We need the right-hand support for a 3.5-inch disk in a slide-in tray. It also carries two light guides from the backplane to the front. Datum: the tray's front face, centre plane and mid-height.

- Disk side at 50.3 right, bay wall at 54.2. The rail slides on the bay's floor, 13.05 below mid-height.
- Disk screws, 6-32 x 3/16 flat-head with 100° heads, entering 2.6 to 2.8 mm: 74.5, 88.0, 176.1 and 189.6 back, 6.45 below mid-height.
- Guides 2.2 high and 1.6 thick, the inner face at 50.5 right. One runs straight at 7.7 up. The other runs at 7.7 down until 61 back, climbs, and is at 4.2 up from 77 back. Studs of 1.5 mm at 105, 150 and 195 back, headed over after fitting.
- Head joint at 51.6 back: spigots 5 x 1.2 mm for 2.9 mm screws at 44.5 right, 8 up and down; a lug 3.6 wide at 37.5 right, 10.6 to 12.1 up, 2.9 long.
- Disk from 57.6 back; rail clear of 217.

It takes 110 N lengthwise, must let air past the joint and be V-0. Yearly need: 200,000.

The guides decide the thickness. Grooves 1.6 mm deep in a 3.5 mm blade leave 1.9 mm behind them, and the blade still has 0.2 mm to disk and bay wall. I mould it in PC-ABS V0, pulled across the blade, so the blade's grooves and holes need no slides.

A solid 3.5 mm section would cool slowly and sink, so three outside pockets thin it to 2.3 mm where no groove runs. The grooves are 2.4 mm wide for the 2.2 mm guides. Stud holes end in outside recesses, 0.9 mm deep, so the headed studs don't rub the bay.

The foot turns inward behind the head and takes two screws. Slots through it are 2.4 mm deep, more than the guides' 1.6, so a guide can be threaded in at a slant and swung into its groove. The web is open past the screws for air. Countersinks leave the disk screws a 2 mm grip, and the rear tip tapers to enter the bay.

The model, in CadQuery:

```python
"""Right rail."""

import math

import cadquery as cq

DRAFT, PLAY = 0.5, 0.2
CORNER_R = 0.8
WIDTH, HEIGHT, HEAD_DEPTH = 108, 26.1, 51.5
SIDE = WIDTH / 2
TOP = HEIGHT / 2
RECESS_DEPTH = 0.3
POST_X, LUG_WIDTH, LUG_END, LUG_Z = 37.5, 3.6, 54.4, (10.6, 12.1)
BOSS_X = 44.5
BOSS_Z = 8
SPIGOT_D = 5
SPIGOT_HIGH = 1.2
SPIGOT_PLAY = 0.1
EMI_T = 0.1
RAIL_END, RAIL_GAP, LEFT_RAIL = 215, 102.2, 2.3
INNER = LEFT_RAIL - SIDE + RAIL_GAP
DISK_BASE = 0.25 - TOP  # the rails slide on the bay's floor, and the disk clears it
HOLE_FIRST, HOLE_PITCH, HOLE_SHIFT, HOLE_Z, HOLE_D = 74.5, 101.6, 13.5, DISK_BASE + 6.35, 3.8
DISK_HOLES = [(HOLE_FIRST + shift + k * HOLE_PITCH, HOLE_Z) for k in (0, 1) for shift in (0, HOLE_SHIFT)]
SINK_D, SINK_ANGLE, SINK_GRIP = 7.2, 100, 2  # flat-head screws 6-32 x 3/16 enter the disk by 2.6 to 2.8 mm
TIP_LENGTH, TIP_FALL, TIP_LEAD = 8, 1.5, 1
FOOT_FRONT, FOOT_BACK, FOOT_END, FOOT_R = HEAD_DEPTH + EMI_T, 56.8, 23.8, 1.5
WEB_BACK, WEB_END, WEB_Z, FLANGE_Z = 54.2, 40.8, (-10.4, 9), 11
AIR_SLOT_END, AIR_SLOT = 49, 5.2  # in the web, between the screws
RIGHT_POCKET = (205, 209, -5, 2)
POCKET_DEPTH = 0.8
RIGHT_WINDOW = (140, 160, -7.5, -0.5)
WINDOW_R = 0.6
MIDDLE_HOLE = (128, HOLE_Z)
RIGHT_CORING, CORING_Z = [(94, 123), (163, 171), (195, 203)], (-11, 0.5)
LIGHT_X, LIGHT_HIGH, LIGHT_Z, LIGHT_LOW_Z, LIGHT_R = (INNER, 52.1), 2.2, 7.7, 4.2, 6
GROOVE = LIGHT_HIGH + PLAY
LIGHT_SLOT = 2.4
UPPER_LIGHT = [(RECESS_DEPTH, LIGHT_Z), (RAIL_END, LIGHT_Z)]
LOWER_LIGHT = [(RECESS_DEPTH, -LIGHT_Z), (61, -LIGHT_Z), (77, LIGHT_LOW_Z), (RAIL_END, LIGHT_LOW_Z)]
STUD_Y, STUD_D, STUD_LENGTH = (105, 150, 195), 1.5, 1
STAKE_ROOM = 4.2
SCREW_CLEAR = 3.4
SCREWS = [(BOSS_X, z) for z in (-BOSS_Z, BOSS_Z)]


def across(y):
    return cq.Workplane("XZ", origin=(0, y, 0))


def along(x):
    return cq.Workplane("YZ", origin=(x, 0, 0))


def inward(x):
    """A workplane that faces the middle of the bay."""
    return cq.Workplane(cq.Plane(origin=(x, 0, 0), xDir=(0, 1, 0), normal=(-1, 0, 0)))


def patch(u0, u1, v0, v1, r=0):
    """A rectangle given by its edges."""
    sketch = cq.Sketch().push([((u0 + u1) / 2, (v0 + v1) / 2)]).rect(abs(u1 - u0), abs(v1 - v0)).reset()
    return sketch.vertices().fillet(r).reset() if r else sketch


def foot_openings(body):
    """The air way, the notch for the head's lug, the screw holes and the spigots' seats in a rail's foot."""
    depth = LUG_END + PLAY - FOOT_FRONT
    front = across(FOOT_FRONT)
    air_way = patch(WEB_END, FOOT_END - 1, *WEB_Z, CORNER_R)
    air_slot = patch(AIR_SLOT_END, FOOT_END, -AIR_SLOT / 2, AIR_SLOT / 2, 2 * CORNER_R)
    notch = patch(POST_X - LUG_WIDTH / 2 - PLAY, POST_X + LUG_WIDTH / 2 + PLAY, LUG_Z[0] - PLAY, TOP + 1)
    # slots for the light guides
    light_slots = [
        patch(LIGHT_X[1] - LIGHT_SLOT, LIGHT_X[1], z - GROOVE / 2, z + GROOVE / 2) for z in (-LIGHT_Z, LIGHT_Z)
    ]
    for sketch in (air_way, air_slot, notch, *light_slots):
        body = body.cut(front.placeSketch(sketch).extrude(-depth))
    return (
        body
        .cut(front.pushPoints(SCREWS).circle(SCREW_CLEAR / 2).extrude(-depth))
        .cut(front.pushPoints(SCREWS).circle((SPIGOT_D + SPIGOT_PLAY) / 2).extrude(-SPIGOT_HIGH))
    )


def rail():
    """The blade, its screw holes and the foot."""
    half = [(HEAD_DEPTH - 1, -TOP), (RAIL_END - TIP_LENGTH, -TOP), (RAIL_END, TIP_FALL - TOP)]
    blade = (
        inward(SIDE)
        .polyline(half + [(y, -z) for y, z in half[::-1]])
        .close()
        .extrude(SIDE - INNER, taper=DRAFT)
    )
    foot = (
        inward(SIDE)
        .placeSketch(patch(HEAD_DEPTH - 1, FOOT_BACK, -TOP, TOP))
        .extrude(SIDE - FOOT_END, taper=DRAFT)
        .faces("<X").edges(">Y").fillet(FOOT_R)
    )
    blade = blade.union(foot).cut(across(FOOT_FRONT).rect(2 * WIDTH, 2 * HEIGHT).extrude(5))

    # the foot is a channel that hides the screw heads
    channel = (
        inward(INNER)
        .placeSketch(patch(WEB_BACK, FOOT_BACK + 1, -FLANGE_Z, FLANGE_Z, CORNER_R))
        .extrude(INNER - FOOT_END, taper=-DRAFT)
    )
    blade = foot_openings(blade.cut(channel))

    # lead-in to the bay
    lead_in = (
        cq.Workplane("XY")
        .polyline([(SIDE, RAIL_END - TIP_LENGTH), (SIDE, RAIL_END), (SIDE - TIP_LEAD, RAIL_END)])
        .close()
        .extrude(TOP, both=True)
    )
    return (
        blade
        .cut(lead_in)
        .cut(along(SIDE).pushPoints(DISK_HOLES).circle(SINK_D / 2).extrude(INNER + SINK_GRIP - SIDE))
        .copyWorkplane(along(INNER + SINK_GRIP))
        .pushPoints(DISK_HOLES)
        .cskHole(HOLE_D, SINK_D, SINK_ANGLE)
    )


def lower_groove():
    """A strip of even width along the lower light guide, with round bends."""
    start, low, high, end = LOWER_LIGHT
    h = GROOVE / 2
    lean = h * math.tan(math.atan2(high[1] - low[1], high[0] - low[0]) / 2)
    upper = [(start[0], start[1] + h), (low[0] - lean, low[1] + h), (high[0] - lean, high[1] + h), (end[0], end[1] + h)]
    lower = [(start[0], start[1] - h), (low[0] + lean, low[1] - h), (high[0] + lean, high[1] - h), (end[0], end[1] - h)]

    def corner(point):
        return cq.selectors.NearestToPointSelector((sum(LIGHT_X) / 2, *point))

    return (
        along(LIGHT_X[1])
        .polyline(lower + upper[::-1])
        .close()
        .extrude(INNER - LIGHT_X[1])
        .edges(corner(upper[1]) + corner(lower[2])).fillet(LIGHT_R - h)
        .edges(corner(lower[1]) + corner(upper[2])).fillet(LIGHT_R + h)
    )


right = rail()

# grooves of the light guides
(y0, z0), (y1, _) = UPPER_LIGHT
upper_groove = (
    along(LIGHT_X[1])
    .placeSketch(patch(y0, y1, z0 - GROOVE / 2, z0 + GROOVE / 2))
    .extrude(INNER - LIGHT_X[1])
)
right = right.cut(upper_groove).cut(lower_groove())

right = right.cut(along(INNER).placeSketch(patch(*RIGHT_POCKET, WINDOW_R)).extrude(POCKET_DEPTH))
for pocket in RIGHT_CORING:
    coring = patch(*pocket, *CORING_Z, 2 * CORNER_R)
    right = right.cut(along(SIDE).placeSketch(coring).extrude(INNER + LEFT_RAIL - SIDE))

# room for the staked heads of the light guides
stakes = (
    along(SIDE)
    .pushPoints([(y, (LIGHT_Z + LIGHT_LOW_Z) / 2) for y in STUD_Y])
    .slot2D(LIGHT_Z - LIGHT_LOW_Z + STAKE_ROOM, STAKE_ROOM, 90)
    .extrude(LIGHT_X[1] + STUD_LENGTH - SIDE)
)
studs = (
    along(SIDE)
    .pushPoints([(y, z) for y in STUD_Y for z in (LIGHT_Z, LIGHT_LOW_Z)])
    .circle((STUD_D + PLAY) / 2)
    .extrude(INNER - SIDE)
)
right = (
    right
    .cut(stakes)
    .cut(along(SIDE).placeSketch(patch(*RIGHT_WINDOW, WINDOW_R)).extrude(INNER - SIDE))
    .cut(along(SIDE).pushPoints([MIDDLE_HOLE]).circle(HOLE_D / 2).extrude(INNER - SIDE))
    .cut(studs)
)

result = right
```
